- Job: one half of the clamp that holds a spraying drone's arm tube between two centre plates. The same piece serves above and below.
- Datum: the tube's axis, with x outward from the craft's centre.
- Tube: 31.75 mm outside, starting at x = 72, with a 4.1 mm hole through it vertically at x = 80.
- Plates: inner faces 17.5 mm above and below the axis. Both take M3 screws at x = 80 and 120, 20 mm to either side.
- A rubber seal on the tube begins at x = 128.8.
- Load: two rotors lift 100 N together at x = 694.
- Vibration, damp cooling air and traces of spray.
- 80,000 a year.

The lift acts 574 mm beyond the outer screws, and the screw rows are 40 mm apart. The inner row therefore holds 100 x 574 / 40 = 1,435 N, and the outer row 1,535 N. I put a cradle, 8 mm wide at the plate, at each row, where screws and plate take the force directly.

Two webs, 3 mm thick at the plate, join the cradles and lead the moment into it. A solid block would only add weight.

Each half is 17 mm high in a space of 17.5 mm. The 1 mm left between the halves lets the screws squeeze the tube before the castings meet. A pip rises 1.5 mm into the tube's hole and fixes its place along the arm and its angle. It sits at the inner cradle, where the bending has died away.

At 80,000 a year, A380 die casting gives cradles, pip and screw holes without machining. All walls draft away from the flat plate face; the holes widen toward it.

The model, in CadQuery:

```python
"""Arm saddle. Half of a split clamp; the halves stay 1 apart, so that the bolts squeeze the tube. Its webs lead the arm's moment into the plates"""

import math
import cadquery as cq

DRAFT = math.tan(math.radians(1))
CLEAR_M3 = 3.4
ROOT_D = 31.75
ROOT_START = 72
SEAL_R = 132.2
PLATE_GAP = 35
PLATE_TOP = -PLATE_GAP / 2
SADDLES = (80, 120)
SADDLE_BOLT_Y = 20
SADDLE_WIDTH = 8
PIP_D = 4


def flared(d, start, end, slope):
    """A cone that is d across at its start and widens down toward its end."""
    length = start - end
    return cq.Solid.makeCone(d / 2, d / 2 + length * slope, length, cq.Vector(0, 0, start), cq.Vector(0, 0, -1))


SADDLE_HOLES = [(x, side * SADDLE_BOLT_Y) for x in SADDLES for side in (-1, 1)]

height = PLATE_GAP / 2 - 0.5
band = cq.Sketch().rect(SADDLE_WIDTH, 2 * SADDLE_BOLT_Y + SADDLE_WIDTH).vertices().fillet(3)

saddle = (
    cq.Workplane("XY", origin=(0, 0, PLATE_TOP))
    .pushPoints([(sum(SADDLES) / 2, side * 17.7) for side in (-1, 1)])
    .rect(SADDLES[1] - SADDLES[0] - 4, 3)
    .extrude(height, taper=2.4)
)
for x in SADDLES:
    saddle = saddle.union(
        cq.Workplane("XY", origin=(x, 0, PLATE_TOP)).placeSketch(band).extrude(height, taper=2.4)
    )

tube = cq.Workplane("YZ", origin=(ROOT_START, 0, 0)).circle(ROOT_D / 2).extrude(SEAL_R - ROOT_START)
pip = flared(PIP_D - 0.2, 1.5 - ROOT_D / 2, -ROOT_D / 2 - 0.4, 3 * DRAFT)
hole = flared(CLEAR_M3, 0, PLATE_TOP, 1.6 * DRAFT)

saddle = saddle.cut(tube).union(cq.Workplane(obj=pip).translate((SADDLES[0], 0, 0)))
for x, y in SADDLE_HOLES:
    saddle = saddle.cut(cq.Workplane(obj=hole).translate((x, y, 0)))

result = saddle
```
